This is the right-hand side of a gait trainer's base; a therapist sits on it. Measure x inward from its middle plane, y rearward from the patient's hip, z up from the floor.

It runs from the front wall at y −1,100 to an end cap at y 940. The floor pan's top is at z 45 and the deck surface at z 245. A rear tie is welded on at x 60, a door's outrigger at x −60, y 530 to 730.

At x −60 a column's M12 screws enter 25 mm steel plugs at y 200 and 380, z 78 and 125, and twist the member with 810 N·m. M16 levelling feet stand at x −15, y −1,020 and 870. A seat's M8 screws enter the outer side at y −552 and −432, z 180.

Supply cables enter inside at y −945, z 85 and leave outside at y 170, z 160, through grommets for 28 mm holes. We need 40 a year.

The column twists this member about its own length, so it should be a closed section. I take S235 rectangular tube, 120 × 200 × 10, which fills the space between the given faces. The twist gives 810,000 / (2 × 110 × 190 × 10) = 2 MPa.

The tube is sawn to 2,040 mm and drilled; it needs no forming. Its ends are broken by 0.3 mm inside and out, because hands meet them.

The 10 mm wall takes the seat's M8 threads directly. The column's plugs get 25.25 mm holes in the outer wall only, which leaves a slip fit for welding. The feet get 18 mm clearance holes in the bottom wall. Each 28 mm cable hole goes through one wall, so the cables run protected inside the tube between them.

The part in build123d (millimetres):

```python
"""Right side tube."""

import math
from functools import cache
from build123d import *

EDGE_BREAK = 0.3  # on the cut edges that a hand meets, where the piece is too long to tumble
SIDE_IN, SIDE_OUT, SIDE_WALL = 490, 610, 10
SIDE_W = SIDE_OUT - SIDE_IN
BASE_LOW = 45
DECK_Z = 245
BASE_FRONT, BASE_REAR = -1100, 940
FOOT_YS = (-1020, 870)
BOSS_D = 25
LOOM_IN, LOOM_OUT, LOOM_HOLE = (-945, 85), (170, 160), 28  # the supply's holes in the right side tube
SEAT_YS = {-1: -492, 1: -612}
SEAT_BOLTS = [(-60, 180), (60, 180)]
FLANGE_BOLTS = [(y, z) for y in (200, 380) for z in (78, 125)]
X, Y, Z = Vector(1, 0, 0), Vector(0, 1, 0), Vector(0, 0, 1)
CUT = Mode.SUBTRACT


def both(half):
    return -half, half


def outline(corners):
    """A face through corners (p, q), or (p, q, radius) where they are rounded."""
    points, stations = [Vector(c[0], c[1]) for c in corners], []
    for k, (corner, here) in enumerate(zip(corners, points)):
        if len(corner) < 3 or not corner[2]:
            stations.append((here, None, here))
            continue
        back, on = (points[k - 1] - here).normalized(), (points[(k + 1) % len(points)] - here).normalized()
        half = math.acos(back.dot(on)) / 2
        run, rise = corner[2] / math.tan(half), corner[2] / math.sin(half) - corner[2]
        stations.append((here + back * run, here + (back + on).normalized() * rise, here + on * run))
    edges = []
    for (first, middle, last), following in zip(stations, stations[1:] + stations[:1]):
        if middle is not None:
            edges.append(Edge.make_three_point_arc(first, middle, last))
        if (following[0] - last).length > 1e-5:
            edges.append(Edge.make_line(last, following[0]))
    return Face(Wire(edges))


def rectangle(p, q, radius=0):
    return [(p[0], q[0], radius), (p[1], q[0], radius), (p[1], q[1], radius), (p[0], q[1], radius)]


def shifted(corners, by, closed=True):
    """The same line of corners, moved to its left; radii follow."""
    points, moved = [Vector(c[0], c[1]) for c in corners], []
    for k, (corner, here) in enumerate(zip(corners, points)):
        into, out = here - points[k - 1], points[(k + 1) % len(points)] - here
        if not closed and k in (0, len(points) - 1):
            into = out = out if k == 0 else into
        into, out = into.normalized(), out.normalized()
        spot = here + Z.cross(into + out) * (by / (1 + into.dot(out)))
        radius = corner[2] - by * math.copysign(1, into.cross(out).Z) if len(corner) > 2 and corner[2] else 0
        moved.append((spot.X, spot.Y, radius))
    return moved


def across(axis, level):
    return {"X": Plane.YZ.offset(level), "Y": Plane.XZ.offset(-level), "Z": Plane.XY.offset(level)}[axis]


def raised(face, axis, span, mode):
    extrude(across(axis, min(span)) * face, abs(span[1] - span[0]), dir={"X": X, "Y": Y, "Z": Z}[axis], mode=mode)


def plate(axis, corners, span, mode=Mode.ADD):
    """An outline in the other two coordinates, extruded along the axis over the span."""
    raised(outline(corners), axis, span, mode)


def rounds(axis, diameter, span, spots=((0, 0),), mode=Mode.ADD):
    with BuildSketch(mode=Mode.PRIVATE) as circles, Locations(*spots):
        Circle(diameter / 2)
    raised(circles.sketch, axis, span, mode)


def holes(axis, diameter, span, spots=((0, 0),)):
    rounds(axis, diameter, span, spots, CUT)


def box_tube(axis, p, q, wall, radius, span):
    plate(axis, rectangle(p, q, radius), span)
    plate(axis, shifted(rectangle(p, q, radius), wall), span, CUT)


def break_rims(axis):
    """Chamfers the sawn ends of a tube, outside and inside; they are filed at the bench."""
    first, *_, last = faces().filter_by(axis).sort_by(axis)
    chamfer(first.edges() + last.edges(), EDGE_BREAK)


def side_tube(side):
    """The raised side deck; x is measured from its middle."""
    box_tube("Y", both(SIDE_W / 2), (BASE_LOW, DECK_Z), SIDE_WALL, 15, (BASE_FRONT, BASE_REAR))
    break_rims(Axis.Y)
    holes("Z", 18, (BASE_LOW, BASE_LOW + SIDE_WALL), [(side * 15, y) for y in FOOT_YS])
    holes("X", 8, (0, side * SIDE_W), [(SEAT_YS[side] + y, z) for y, z in SEAT_BOLTS])


@cache
def make_right_side_tube():
    with BuildPart() as piece:
        side_tube(-1)
        holes("X", BOSS_D + 0.25, (-SIDE_W, 0), FLANGE_BOLTS)
        holes("X", LOOM_HOLE, (0, SIDE_W), [LOOM_IN])
        holes("X", LOOM_HOLE, (0, -SIDE_W), [LOOM_OUT])
    return piece.part


result = make_right_side_tube()
```
